This piece holds a micro gearmotor down in its cradle in a quiet home robot. Datum: midway between the two screw bosses, at the height of the motor's shaft; y toward the wheel, z up.

- Motor: top at z = 6, rear of its can at y = -13.6. Its upper terminal sticks out behind, with its top at z = 4.2.
- Bosses: x = ±8.6, tops at z = 7.6, pilots for 2 mm thread-forming screws.
- A rubber pad, 8 x 15 x 2 mm, lies on the motor with its middle at y = -5.4, and is to be squeezed to 1.6 mm.
- The wheel can push the motor toward -y with 20 N; nothing else stops it within the first 0.4 mm.
- A duct's wall stands at y = -16.6.
- One design for the left and right motor; 60,000 a year.

With the bosses' tops at 7.6 mm, a flat underside squeezes the pad by exactly the 0.4 mm asked for. So the clamp is a flat ABS plate, 2.5 mm thick and 11 mm wide, lying along the motor, with a 6 mm wide cross-bar to the two screws. The motor touches only rubber from above, which keeps its noise out of the plate.

A stop hangs down behind the can, 8 mm wide and 1.8 mm thick, with 0.1 mm of clearance. It overlaps the can's end by 1.4 mm and ends 0.4 mm above the terminal. With the 20 N at its very tip, 3 mm down, it sees 20 x 3 / (8 x 1.8² / 6) = 14 MPa, which ABS bears easily.

The plate is symmetrical from side to side, so the same piece, turned round, serves the other motor. It is moulded with its flat top on the parting and needs no slide.

CAD program (build123d, mm):

```python
"""Motor clamp. About the middle of its two screws; the motor's shaft points to +y."""

import math
from build123d import *

WALL = 2.5  # shells and wheels
DRAFT = 0.6
CLEAR = 2.3
AXLE_FLANGE = 1.6
WELL_Y = 43
MOTOR_W = 12
MOTOR_H = 10
MOTOR_GEARS = 9
MOTOR_CAN = 15
MOTOR_Y = WELL_Y - WALL - AXLE_FLANGE - 0.5  # the gearbox's front
CLAMP_X, CLAMP_Y, CLAMP_THICK, CLAMP_STOP = 8.6, 28, 2.5, 1.8
PAD_THICK = 2
PAD_SQUEEZE = 0.4
CLAMP_Z = MOTOR_W / 2 + PAD_THICK - PAD_SQUEEZE
Z = Vector(0, 0, 1)


def slope(degrees):
    return math.tan(math.radians(degrees))


def post(d, tip, root, at=(0, 0), draft=DRAFT):
    """A round boss, or the pin that cores a hole: d across at its tip, and wider toward its root."""
    way = math.copysign(1, root - tip)
    plane = Plane((*at, tip), x_dir=(0.6, 0.8, 0), z_dir=Z * way)
    if not draft:
        return Solid.make_cylinder(d / 2, abs(root - tip), plane)
    return Solid.make_cone(d / 2, d / 2 + abs(root - tip) * slope(draft), abs(root - tip), plane)


def block(size, tip, root, at=(0, 0), corner=0.0, draft=DRAFT):
    """A rib, pad or pocket: size at its tip, and wider toward its root."""
    with BuildPart() as solid:
        for z, grow in ((tip, 0), (root, abs(root - tip) * slope(draft))):
            with BuildSketch(Plane.XY.offset(z)), Locations(at):
                if corner:
                    RectangleRounded(size[0] + 2 * grow, size[1] + 2 * grow, corner + grow)
                else:
                    Rectangle(size[0] + 2 * grow, size[1] + 2 * grow)
        loft(ruled=True)
    return solid.part.solid()


def pair(x, y):
    return [(x, y), (-x, y)]


top, back = CLAMP_Z + CLAMP_THICK, MOTOR_Y - MOTOR_GEARS - MOTOR_CAN - CLAMP_Y
with BuildPart() as clamp:
    with BuildSketch(Plane.XY.offset(top)):
        with Locations((0, back - CLAMP_STOP - 0.3)):
            RectangleRounded(MOTOR_H + 1, MOTOR_GEARS + MOTOR_CAN + CLAMP_STOP - 0.4, 0.8, align=(Align.CENTER, Align.MIN))
        SlotCenterToCenter(2 * CLAMP_X, 6)
    extrude(amount=-CLAMP_THICK, taper=1)
    add(block((MOTOR_H - 2, CLAMP_STOP), MOTOR_W / 2 - 1.4, CLAMP_Z + 0.5, (0, back - CLAMP_STOP / 2 - 0.1)))  # stop behind the can
    add([post(CLEAR, CLAMP_Z, top, at, 0) for at in pair(CLAMP_X, 0)], mode=Mode.SUBTRACT)

result = clamp.part
```
